This upright carries a palletizing arm inside a sheet-metal cabinet. It fills the 980.4 mm between a 270 mm square base plate and a round top plate of 256 mm, both joined to it for good. The arm can bend it with 1,610 N m in any direction, and its top may then tilt by no more than 0.5 mrad, or cartons land out of place. One face also holds an electrical plate. Measured from the lower end, that takes M6 screws at 25, 220, 465 and 760 mm, 24 mm to the right of the centreline as you face it, and needs a flat from 2 to 62 mm on that side. An earth wire's M6 screw sits at 475 mm, 40 mm to the other side. 300 a year.

Stiffness sizes this part, not strength. I take a square hollow section in S235, because it bends equally little both ways, offers a flat for the electrical plate, and only needs sawing and tapping.

A 160 mm tube with an 8 mm wall and 16 mm corners has a second moment of about 17.8 × 10⁶ mm⁴. The tilt is 1,610,000 × 980.4 / (210,000 × 17.8 × 10⁶) = 0.42 mrad. With a 6 mm wall it would be about 0.54 mrad, over the limit.

The flat reaches 64 mm either side of the centreline, just past the 62 mm that the electrical plate needs. Cold-formed tube with this wall may come with corners of up to 24 mm, which would leave only 56 mm, so the order must limit them to 18 mm. The corners lie 107 mm from the axis, well inside the round top plate, so there is room to weld outside the tube. The 8 mm wall takes the five M6 threads directly, with no nuts inside.

The part in build123d (millimetres):

```python
"""Column."""

from functools import cache
from build123d import *

MOUNT = 1230  # the arm's mounting face above the floor
RAIL_HEIGHT = 120
RAIL_AT = 73
DECK_THICKNESS = 12
DECK = RAIL_AT + RAIL_HEIGHT + DECK_THICKNESS
COLUMN, COLUMN_WALL, COLUMN_CORNER = 160, 8, 16
COLUMN_FLANGE_THICKNESS = 20
TOP_PLATE_THICKNESS = 24.6
COLUMN_LENGTH = MOUNT - TOP_PLATE_THICKNESS - DECK - COLUMN_FLANGE_THICKNESS
STUD_LEVEL = 700
PANEL_Y = -62
PANEL_SCREWS = [(PANEL_Y + 38, z) for z in (250, 445, 690, 985)]  # heights above the floor, between the devices on the electrical plate, where a straight driver passes
COLUMN_EARTH = (40, STUD_LEVEL)
DOWN = Align.CENTER, Align.CENTER, Align.MAX


def drill(places, diameter, depth):
    with Locations(*places):
        Cylinder(diameter / 2, depth, align=DOWN, mode=Mode.SUBTRACT)


def box_section(width, height, wall, corner):
    with BuildSketch(Plane.YZ) as section:
        RectangleRounded(width, height, corner)
        RectangleRounded(width - 2 * wall, height - 2 * wall, corner - wall, mode=Mode.SUBTRACT)
    return section.sketch


@cache
def make_column():
    """Along x from its lower end; the electrical plate is screwed to its +z face."""
    with BuildPart() as column:
        extrude(box_section(COLUMN, COLUMN, COLUMN_WALL, COLUMN_CORNER), COLUMN_LENGTH)
        drill([Pos(z - DECK - COLUMN_FLANGE_THICKNESS, y, COLUMN / 2) for y, z in (*PANEL_SCREWS, COLUMN_EARTH)], 6, COLUMN_WALL)
    return column.part


result = make_column()
```
